Toy pilot, forearm: the same piece left and right, 40,000 a year. It must hold any pose by friction, about 3 N mm at the elbow.

Datum is the elbow's axis, in the arm's middle plane. The upper arm ends in a tongue 2 mm thick and 4.1 in radius, with an eye of 3.0 that is open at its end through a 2.4 throat. Behind the tongue, the upper arm's full 6 mm width stops 4.5 from the elbow's axis, and the forearm's round end must turn clear of it. On assembly the throat may be opened by only 0.2 in all. We can push the parts together with the elbow bent 45° backward, an angle it never reaches in the cabin. The hand's cuff sits 10.2 from the elbow. Its split pin is 3.38 across and turns about the forearm's length; its barbs catch 4.6 behind the cuff face and end at 5.6, up to 3.8 wide. The arm may be 7 mm wide.

A round pin that grips in the 3.0 eye would force the 2.4 throat open by 0.68. So the elbow's pin is 3.08 mm with two flats 2.6 apart, set at 45°. With the elbow bent backward the flats open the throat by just 0.2. Turned to any working angle, the round part is caught by 0.34 on each jaw, and its 0.08 of interference gives the friction.

The pin spans a fork 2.2 wide, which leaves 0.1 beside the tongue. At 6 mm overall width the cheeks are 1.9 thick. The slot goes 4.3 deep, past the tongue's round end.

At the wrist, a 3.3 mm hole grips the hand's pin over 2.6 mm, behind a long lead-in. Behind it a pocket gives the barbs room; it opens below and into the fork, so the core can form it. ABS is stiff enough to keep the pose. Two injection mould halves meet in the fork, and one slide makes the wrist hole.

The part in FreeCAD (millimetres):

```python
"""Forearm."""

import math

import FreeCAD as App
import Part
from FreeCAD import Vector

GRID = 15
HALF = GRID / 2
TIGHT = 0.08  # the elbow's pin is so much larger than the eye that grips it
DRAFT = 0.6
LEAD = 0.3  # lead-in chamfers
JOINT_D = 3  # pins of knees and elbows
JOINT_GAP = 0.1
SNAP_D = 3.3
SNAP_BARB = 0.25
SNAP_LAND = 2.6  # the parallel length of a split pin's hole
WRIST_GRIP = 4.4
ARM_T = 6
BARB_ROOM = SNAP_D + 2 * (SNAP_BARB + JOINT_GAP)
TONGUE_T = 2
PIN_FLATS = 2.6  # the pin goes in by two flats, for which each jaw opens by only 0.1
ELBOW_ENTRY = -45
ELBOW_R, FOREARM_L, CUFF = 4.2, 10.2, 6
X = Vector(1, 0, 0)
Y = Vector(0, 1, 0)
Z = Vector(0, 0, 1)


def snap_hole(grip):
    """The hole for a split pin, from z = 0 up; its mouth is a long lead-in."""
    r, mouth = SNAP_D / 2, grip - SNAP_LAND
    room = Part.makeCone(r + LEAD / 2, r, mouth)
    return room.fuse(Part.makeCylinder(r, SNAP_LAND, Vector(0, 0, mouth)))


def section(x0, x1, width, z, grow=0):
    """A rectangle from x0 to x1 at height z, with each side moved out by grow."""
    x0, x1, y = x0 - grow, x1 + grow, width / 2 + grow
    return Part.makePolygon([
        Vector(x0, -y, z),
        Vector(x1, -y, z),
        Vector(x1, y, z),
        Vector(x0, y, z),
        Vector(x0, -y, z),
    ])


def drafted(x0, x1, width, taper=DRAFT):
    """A tall bar from x0 to x1, whose sides have their draft from the parting at z = 0."""
    grow = -GRID * math.tan(math.radians(taper))
    return Part.makeLoft([
        section(x0, x1, width, -GRID, grow),
        section(x0, x1, width, 0),
        section(x0, x1, width, GRID, grow),
    ], True, True)


def coring(x0, x1, width, roof):
    # A pocket in a limb's underside, which opens out downward
    grow = HALF * math.tan(math.radians(DRAFT))
    return Part.makeLoft([
        section(x0, x1, width, roof - HALF, grow),
        section(x0, x1, width, roof),
    ], True, True)


def fork(limb, gap, depth, entry):
    """The limb with a slot for a tongue, and a pin across it at the origin, whose flats lie along the tongue at the entry angle."""
    forked = limb.cut(drafted(-depth, HALF, gap, -DRAFT))
    reach = gap / 2 + 0.5
    pin = Part.makeCylinder((JOINT_D + TIGHT) / 2, 2 * reach, Vector(0, -reach, 0), Y)
    flats = Part.makeBox(2 * JOINT_D, 2 * reach + 2, PIN_FLATS, Vector(-JOINT_D, -reach - 1, -PIN_FLATS / 2))
    flats.rotate(Vector(0, 0, 0), Y, -entry)
    return forked.fuse(pin.common(flats)).removeSplitter()


def wrist_socket():
    place = App.Placement(Vector(-FOREARM_L, 0, 0), App.Rotation(Z, X))
    return snap_hole(WRIST_GRIP).transformed(place.toMatrix())


def wrist_window():
    """Room for the wrist's barb, which opens into the fork."""
    return coring(WRIST_GRIP - FOREARM_L, -ELBOW_R, BARB_ROOM - JOINT_GAP, BARB_ROOM / 2)


rim = math.sqrt(ELBOW_R**2 - 0.6**2)  # where the elbow's round ends, at x = -0.6
elbow = Part.Arc(
    Vector(-0.6, -ARM_T, rim),
    Vector(ELBOW_R, -ARM_T, 0),
    Vector(-0.6, -ARM_T, -rim),
).toShape()
sides = Part.makePolygon([
    Vector(-0.6, -ARM_T, -rim),
    Vector(-0.6, -ARM_T, 0.04 - ELBOW_R),
    Vector(-FOREARM_L, -ARM_T, -CUFF / 2),
    Vector(-FOREARM_L, -ARM_T, CUFF / 2),
    Vector(-0.6, -ARM_T, ELBOW_R - 0.04),
    Vector(-0.6, -ARM_T, rim),
])
arm = Part.Face(Part.Wire([elbow] + sides.Edges)).extrude(Vector(0, 2 * ARM_T, 0))
arm = arm.common(drafted(-FOREARM_L - 1, HALF, ARM_T))
arm = arm.cut(wrist_socket())
arm = arm.cut(wrist_window())

result = fork(arm, TONGUE_T + 2 * JOINT_GAP, ELBOW_R + JOINT_GAP, ELBOW_ENTRY)
Part.show(result)
```
